The front of a 150 g toy robot rests on a small swivelling caster. Design its wheel.

Datum: the wheel's axis, 6 mm above the floor.
- It turns on a fixed steel pin of 2 mm diameter.
- The fork's cheeks are 8.0 mm apart at the pin; the fork's crown passes 6.7 mm above the axis.
- Speed: about 200 rpm at the robot's top speed of 128 mm/s.
- Load: 0.3 N in normal running, about 20 N while a child leans on the robot.
- It must roll over card edges and swing round easily when the robot turns on the spot.
- Household dust, no maintenance, no oil on the floor.
- 30,000 a year.

With no oil allowed, the wheel has to be its own bearing. Acetal slides well on steel and is injection moulded to size, so there is no bush.

The wheel is 12 mm across, as the axis height asks, and 7.2 mm wide. It is strongly crowned: the rim curves from a radius of 6 mm in the middle to 3.3 mm at the sides. It touches the floor in a narrow patch, so it scrubs little when the caster swings round.

The bore is 2.24 mm in the middle and opens slightly toward both ends, where the two halves of the mould's pin draw out. Its boss is 7.5 mm long and stands 0.15 mm proud of each side. Only that small ring can touch a cheek, with about 0.25 mm of play per side.

A ring-shaped pocket round the boss on each side leaves a web 1.8 mm thick. It takes out the thick middle, which would otherwise shrink unevenly and pull the wheel out of round.

CAD program (FreeCAD, mm):

```python
"""Caster wheel."""

import math
import FreeCAD as App
import Part
from FreeCAD import Vector

CASTER_R = 6
CASTER_W = 7.2
CASTER_CROWN = 3.2
PIN_D = 2


def make_caster_wheel():
    half, bore = CASTER_W / 2, PIN_D / 2 + 0.12
    shoulder = CASTER_R - CASTER_CROWN + 0.5
    crown = Part.Ellipse(Vector(shoulder, 0, half), Vector(CASTER_R, 0, 0), Vector(shoulder, 0, 0))
    tread = crown.toShape(0, math.pi)
    # cored out behind the cheeks
    upper = [(shoulder, half), (3.05, half), (3, 0.9), (2.15, 0.9), (2.1, half + 0.15), (bore + 0.2, half + 0.15), (bore + 0.04, half - 0.15), (bore, 0)]
    lower = [(x, -z) for x, z in reversed(upper[:-1])]
    core = Part.makePolygon([Vector(x, 0, z) for x, z in upper + lower])
    profile = Part.Face(Part.Wire([tread] + core.Edges))
    return profile.revolve(Vector(0, 0, 0), Vector(0, 0, 1), 360)


result = make_caster_wheel()
Part.show(result)
```
